The shaking half of a gripper hangs on two parallel rods that slide in ball bushings. Please specify the rod; at two a gripper we need 120 a year.

Take the rod's middle as zero. The bushings have a 16 mm bore and belong to the fixed half; their middles are at ±72.5 mm. The rod moves up to 50 mm to one side. At each end it is held by an upright of the moving half, whose inner face is at ±145 mm. The uprights have round seats, 17 mm wide and 5 mm deep, and an M8 x 25 screw comes through the remaining 10 mm.

Each rod end carries up to 675 N downward. The bushings are sealed, but powder is about.

Balls run directly on the rod, so its surface has to be hard and ground. Bought 16 mm shafting already is, and only the ends are left to machine: faced to 300 mm, chamfered by 0.5 mm and tapped.

The length is 2 x (145 + 5), so each end reaches the bottom of its seat. The seats are 1 mm wider than the rod. Both rods can therefore settle parallel in their bushings before the end screws clamp them.

The screws reach 15 mm into the rod, and the M8 threads are 18 mm deep.

Bending is worst with the rod fully to one side, when one end hangs about 125 mm beyond its bushing's middle: 675 x 125 = 84,400 N mm. Over a section modulus of 402 mm³ that is 210 MPa, still low for this steel.

The model, in FreeCAD:

```python
"""Guide rod."""

import FreeCAD as App
import Part
from FreeCAD import Vector


def both(half, middle=0):
    return middle - half, middle + half


PITCH = {4: 0.7, 5: 0.8, 6: 1.0, 8: 1.25, 10: 1.5, 12: 1.75, 16: 2.0}
TAP_DRILL = {4: 3.3, 5: 4.2, 6: 5.0, 8: 6.8, 10: 8.5, 12: 10.2, 16: 14.0}
LEAD_IN = 0.5
THREAD_DEPTH = {5: 14, 6: 15, 8: 18}
ROD_D = 16
ROD_SEAT = 5
UPRIGHT_X = 145


def boss(d, z0, z1):
    return Part.makeCylinder(d / 2, abs(z1 - z0), Vector(0, 0, min(z0, z1)))


def barrel(d, z0, z1, edge=LEAD_IN):
    """A round length with both edges broken."""
    rod = boss(d, z0, z1)
    return rod.makeChamfer(edge, [e for e in rod.Edges if isinstance(e.Curve, Part.Circle)])


def tapped(shape, size, mouth, way):
    """Blind threads, drilled three pitches deeper."""
    end = mouth + way * THREAD_DEPTH[size]
    shape = shape.cut(boss(size, mouth, end))
    return shape.cut(boss(TAP_DRILL[size], end, end + way * 3 * PITCH[size]))


result = barrel(ROD_D, *both(UPRIGHT_X + ROD_SEAT))
for side in (1, -1):
    result = tapped(result, 8, side * (UPRIGHT_X + ROD_SEAT), -side)

Part.show(result)
```
